- Job: a one-piece, disposable delta spreader that wipes a drop of cell suspension over agar gel by hand. 2,000,000 a year.
- Distances run from the wiping edge.
- Dish: 82 mm inside, rim 12 mm above the gel. The stroke is at least 50 mm with the handle at 20 to 45 degrees.
- Wiping line: at least 25 mm long, straight within 0.2 mm, and kind to soft gel.
- Hold: gloved fingers or padded V-jaws, on 50 mm of straight round, 3.5 to 5 mm across, starting at 100 mm or beyond. Damp gloves may shift forward.
- Load: 0.5 N in use; it springs back from 1 N. Held at 100 mm, it gives at no more than 0.1 N/mm.
- Wrapper pocket: 190 x 45 x 14 mm, of thin film.
- Environment: 25 to 40 kGy of gamma rays once, then water and gel at 4 to 40 °C.

Stiffness shapes the handle. A 4.3 mm rod suits the jaws, but 100 mm of it in ABS gives 0.11 N/mm. I therefore thin it toward the head with waists of 3.2 to 3.7 mm, for an estimated 0.07 N/mm, and leave swellings between them that a damp glove can feel. At 1 N the worst waist, 3.3 mm across and 78 mm from the bar, carries 22 MPa, about half of ABS's yield. ABS also tolerates the gamma dose.

The head is cranked 15 degrees toward the gel, so it climbs over the rim sooner and the stroke reaches about 58 mm. Two arms carry the 37 mm bar at both ends, so no free tip digs in. The bar's underside is a 3.2 mm radius dome, 1.5 mm below the arms.

It is injection moulded without slides. The bar's sloping inner side keeps it 3.9 mm thick, which limits sinking, and a 0.3 mm flat on each end lets the gate be cut flush.

The model, in build123d:

```python
"""Spreader.

The origin is where the arms' outer edges would meet, in the head's middle plane. The gel is toward -Z,
and the wiping edge, from which the brief measures, is under the bar at X = 37 to 38.
"""

from math import asin, cos, degrees, radians, sin, tan
from build123d import *

LENGTH = 172
CRANK = 15  # degrees between handle and head, toward the gel
CRANK_R = 6
ROD_D = 4.3
RIPPLE_PITCH = 20
RIPPLE_D = (3.7, 4.6, 3.3, 4.4, 3.2, 4.2)  # waists and swellings in turn; the neck is the last waist
RUN_IN = 7  # from the plain rod to the first waist
NECK_D = 3.3
NECK_BLEND = 3  # the round neck turns into the head's section over this length
NECK_LAND = 0.2  # straight between crank and fork
HEAD_W = 37
HALF_ANGLE = 29
HEAD_T = 3
ARM_W = 3.4
CORNER_R = 3.5
FORK_R = 8
EDGE_R = 1.3
DRAFT = 3
WINDOW_R = 2  # at the fork
THROAT_R = 2.4  # at the bar, where the window is narrowest
MOUTH_R = 1.2  # the same corners at its two mouths
THROAT_Z = -1
WINDOW_EDGE_R = 1.1
BAR_TOP_W = 2.8
BAR_SLOPE = 45  # of its inner side
DOME_DEPTH = 3  # its crest, below the head's middle plane
DOME_R = 3.2
DOME_SETBACK = 3.1  # its crest, from the bar's outer edge: just under DOME_R, so the dome runs flush into that edge
DOME_BLEND_R = 10  # tapers the bar's ends into the arms
GATE_FLAT = 0.3  # off each end of the bar: the gate is cut flush there and leaves no stub
GATE_FLAT_DRAFT = 1
HALF = radians(HALF_ANGLE)
HEAD_L = (HEAD_W / 2 + GATE_FLAT - CORNER_R + CORNER_R / cos(HALF)) / tan(HALF) + CORNER_R
FORK_X = NECK_D / 2 / tan(HALF)
NECK_X = FORK_X - FORK_R * tan(HALF / 2) - NECK_LAND
CRANK_AXIS = Axis((NECK_X, 0, -CRANK_R), (0, -1, 0))
HANDLE = Plane.XY.moved(Pos(NECK_X, 0, -CRANK_R) * Rot(Y=-CRANK) * Pos(Z=CRANK_R))  # x along the rod, 0 at the crank
HANDLE_L = LENGTH - HANDLE.to_local_coords(Vector(HEAD_L - EDGE_R, 0, 0)).X - EDGE_R
FIRST_WAIST = -NECK_BLEND - len(RIPPLE_D) * RIPPLE_PITCH / 2
DOME = Vector(HEAD_L - DOME_SETBACK, 0, DOME_R - DOME_DEPTH)  # middle of the dome's axis


def window(z, corner_r):
    """The window's outline at height z: it opens upward, by the draft at the arms and by the slope at the bar."""
    apex = (ARM_W - z * tan(radians(DRAFT))) / sin(HALF)
    base = HEAD_L - BAR_TOP_W - (HEAD_T / 2 - z) * tan(radians(BAR_SLOPE))
    half_w = (base - apex) * tan(HALF)
    with BuildSketch(Plane.XY.offset(z)) as outline:
        Polygon((apex, 0), (base, -half_w), (base, half_w), align=None)
        fillet(outline.vertices().group_by(Axis.X)[-1], corner_r)
        fillet(outline.vertices().group_by(Axis.X)[0], WINDOW_R)
    return outline.sketch


def side_view(rise=0):
    """The head from the side: flat arms, and the dome under the bar. With rise, its underside lies that much further in."""
    r, under = DOME_R - rise, rise - HEAD_T / 2
    with BuildSketch(Plane.XZ) as side:
        with BuildLine():
            dome = CenterArc((DOME.X, DOME.Z), r, 0, degrees(asin((DOME.Z - under) / r)) - 180)
            Polyline(dome @ 1, (NECK_X, under), (NECK_X, HEAD_T / 2), (DOME.X + r, HEAD_T / 2), dome @ 0)
        make_face()
        fillet(side.vertices().sort_by_distance(dome @ 1)[0], DOME_BLEND_R + rise)
    return side.sketch


with BuildPart() as spreader:
    # Head: a triangle with a stub for the neck, drafted both ways from the parting and cut to its side view
    with BuildSketch() as plan:
        side = [(0, NECK_D / 2), (FORK_X, NECK_D / 2), (HEAD_L, HEAD_L * tan(HALF))]
        Polygon(*[(x, -y) for x, y in side], *side[::-1], align=None)
        fillet(plan.vertices().group_by(Axis.X)[-1], CORNER_R)
        fillet(plan.vertices().group_by(Axis.X)[1], FORK_R)
    extrude(amount=DOME_R, taper=DRAFT)
    mirror(about=Plane.XY)
    extrude(side_view(), HEAD_W, both=True, mode=Mode.INTERSECT)
    stub = spreader.faces().sort_by(Axis.X)[0]
    fillet(spreader.edges(Select.NEW) - stub.edges(), EDGE_R)

    # Window, with the bar's sloping inner side
    loft([window(-DOME_R, MOUTH_R), window(THROAT_Z, THROAT_R), window(HEAD_T / 2, MOUTH_R)], mode=Mode.SUBTRACT)
    mouth = spreader.faces().sort_by(Axis.Z)[-1].inner_wires()[0]
    fillet(spreader.edges(Select.NEW) + mouth.edges(), WINDOW_EDGE_R)

    # Gate flats, on both ends: in the mould, neighbours are fed from opposite sides
    with BuildSketch():
        Rectangle(LENGTH, HEAD_W)
    extrude(amount=DOME_R, both=True, taper=GATE_FLAT_DRAFT, mode=Mode.INTERSECT)

    # Crank, and its blend into the round neck
    stub = spreader.faces().sort_by(Axis.X)[0]
    revolve(stub, CRANK_AXIS, CRANK)
    with BuildSketch(Plane(HANDLE.origin, x_dir=HANDLE.y_dir, z_dir=HANDLE.x_dir).offset(-NECK_BLEND)) as neck:
        Circle(NECK_D / 2)
    loft([neck.sketch, stub.rotate(CRANK_AXIS, CRANK)])

    # Handle: round tail, plain rod and rippled grip
    r, tail = ROD_D / 2, -HANDLE_L
    ripples = [(FIRST_WAIST + i * RIPPLE_PITCH / 2, d / 2) for i, d in enumerate((*RIPPLE_D, NECK_D))]
    grip = [(FIRST_WAIST - RUN_IN, r), *ripples]
    with BuildSketch(HANDLE):
        with BuildLine():
            RadiusArc((tail, 0), (tail + r, r), r)
            Line((tail + r, r), grip[0])
            Spline(grip, tangents=[(1, 0)] * len(grip))
            Polyline(grip[-1], (-NECK_BLEND, 0), (tail, 0))
        make_face()
    revolve(axis=Axis(HANDLE.origin, HANDLE.x_dir))

result = spreader.part
```
